The hood over our water nozzle is a folded aluminium sheet, open below, and its two long lower edges can spread or flutter. Tie them together.

Take the tilt axis as datum, x forward along the jet and z up. The hood's inner faces are 115 mm either side of its centreline, and its lower edges are at z = -62. Each side has two 4.5 mm holes for M4 screws from outside, at x = 85 and 132, z = -55. The nozzle's moving sleeve reaches down to z = -38. When the head tilts fully down, the pipe that carries it comes close behind, so stay ahead of x = 65.

The load is a hand or a knock at the hood's edge, say 100 N. There is spray and soot, and the tie must come off from outside for access. One per robot, 40 a year.

The tie is a shallow channel: a flat floor between the hood's sides with an upright lip at each end. I cut it from 1.9 mm DC01, fold it twice and powder-coat it. Steel of this thickness holds pressed-in M4 nuts, so the screws go in from outside with no spanner behind.

It is 229.9 mm wide over the lips, to lie against the hood's inner faces. The lips are 22 mm high and carry two 5.4 mm nut holes each, 47 mm apart, so each edge is held against twisting as well as spreading.

The floor lies 6 mm below the hood's edges and 28 mm clear of the sleeve. It starts at x = 70, ahead of the pipe. Only its rear 30 mm runs right across. In front it is cut back to a 16 mm arm at each side, which saves about 0.12 kg on the tilting head.

CAD program (CadQuery, mm):

```python
"""Hood brace. Ties the hood's lower edges together under the nozzle."""

import cadquery as cq

SHEET_2 = 1.9
SHEET_3 = 3.04
BEND_R = {SHEET_2: 2.5}
CLINCH = {4: (5.4, 7.9)}  # hole, body
HOOD_HALF = 118
HOOD_LOW = -62
BRACE_SCREWS = [(x, HOOD_LOW + 7) for x in (85, 132)]


def block(x0, x1, y0, y1, z0, z1):
    return cq.Workplane(origin=(x0, y0, z0)).box(x1 - x0, y1 - y0, z1 - z0, centered=False)


side, low, high = HOOD_HALF - SHEET_3, HOOD_LOW - 6, HOOD_LOW + 16
rear, front = BRACE_SCREWS[0][0] - 15, BRACE_SCREWS[1][0] + 10

outside = (
    block(rear, front, -side, side, low, high)
    .edges("|X and <Z")
    .fillet(BEND_R[SHEET_2] + SHEET_2)
)
inside = (
    block(rear, front, SHEET_2 - side, side - SHEET_2, low + SHEET_2, high)
    .edges("|X and <Z")
    .fillet(BEND_R[SHEET_2])
)
notch = block(rear + 30, front + 20, 16 - side, side - 16, low, high).edges("|Z").fillet(10)
holes = (
    cq.Workplane("XZ", origin=(0, side, 0))
    .pushPoints(BRACE_SCREWS)
    .circle(CLINCH[4][0] / 2)
    .extrude(2 * side)
)

brace = outside.cut(inside).cut(notch).cut(holes)

result = brace
```
